Under a pallet shuttle's deck a shaft runs from side to side and drives a pinion at each end. 400 a year are needed.

Positions are measured from the shuttle's middle, in mm:

- Input: a gearbox with a keyed hollow shaft of 20 mm bore, centred at +217.3. It gives 39 N m at peak, half for each end.
- Pinions: 20 mm bore, 34 mm long, centred at ±421.
- Ball bearings: 20 mm bore, 7 mm wide, from 397 to 404 and from 438 to 445 on both sides.
- End room: nothing beyond ±446.5.
- All keys are 6 × 6 × 32 mm.
- The shaft is pushed in from one end, through the gearbox. Bearings and pinions are slid on afterwards and bonded.
- Both pinions should turn alike: no more than 0.5° apart at peak torque. About 400 rpm.

Because the shaft goes in endwise through a 20 mm gearbox bore, no part of it may be thicker. That suits one diameter from end to end: bright 42CrMo4 bar, faced, with the key seats milled, and ground centreless to 19.96 mm. The 0.04 mm of play lets everything slide on and leaves room for the bonding compound.

Twist matters more than strength. The far pinion is 638 mm from the input and the near one 204 mm. With 19.5 N m in each branch the ends differ by 19,500 × 434/(80,000 × 15,600) = 0.007 rad, or 0.4°. Shear in the plain shaft is at most 25 MPa, even if one end takes the whole 39 N m.

Three key seats, 3.5 mm deep, lie at -421, +217.3 and +421 mm, all on the same side. The shaft is 890 mm long and fills both outer bearings. Its ends have 1 mm chamfers to lead the bearings on.

CAD program (CadQuery, mm):

```python
"""Cross shaft."""

import math
import cadquery as cq

PAIR_HALF, LANE_Z = 75, 102                     # half the pitch of a lane wheel pair, axle height
AISLE_Y = 365
SIDE_OUT = 450
SIDE_T = 12
SIDE_IN = SIDE_OUT - SIDE_T
THIN_BEARING = (20, 32, 7, 23.8)
SLIP = 0.04
MODULE = 2.5
GEAR_TEETH = 40
PINION_TEETH = 28
SHAFT_D = 20
HUB_L = 12
PINION_W = 20
PINION_BOSS = 1
PINION_L = PINION_W + HUB_L + 2 * PINION_BOSS
MESH, LIKE_MESH = MODULE * (GEAR_TEETH + PINION_TEETH) / 2, MODULE * PINION_TEETH
CROSS_Z = LANE_Z + math.sqrt(MESH ** 2 - PAIR_HALF ** 2)
MOTOR_Z = 112
MOTOR_Y = AISLE_Y - math.sqrt(MESH ** 2 - (MOTOR_Z - LANE_Z) ** 2)
LINE_Y = MOTOR_Y - math.sqrt(LIKE_MESH ** 2 - (CROSS_Z - MOTOR_Z) ** 2)
KEYS = {6: (6, 3.5, 2.8), 8: (7, 4, 3.3)}       # DIN 6885 by width: height, depth in the shaft, depth in the hub
KEY_L = {6: 32, 8: 16}                          # overall length by width; this shaft's keys are all 6 wide


def key_seats(width, d, heights):
    """The cutters of key seats on the +X side of a shaft along Z."""
    return (
        cq.Workplane("YZ")
        .workplane(offset=d / 2 - KEYS[width][1])
        .pushPoints([(0, z) for z in heights])
        .slot2D(KEY_L[width], width, 90)
        .extrude(KEYS[width][0])
    )


ROOM_HALF = PINION_L / 2
CROSS_HALF = SIDE_IN + THIN_BEARING[2]
GROUND_D = SHAFT_D - SLIP  # f7: pinions, sleeves and bearings slide on; pinions and inner rings are bonded with retaining compound
CROSS_KEYS = [ROOM_HALF - SIDE_IN, LINE_Y, SIDE_IN - ROOM_HALF]

shaft = (
    cq.Workplane("XY")
    .circle(GROUND_D / 2)
    .extrude(CROSS_HALF, both=True)
    .faces("<Z or >Z")
    .edges()
    .chamfer(1)
    .cut(key_seats(6, SHAFT_D, CROSS_KEYS))
)

result = shaft
```
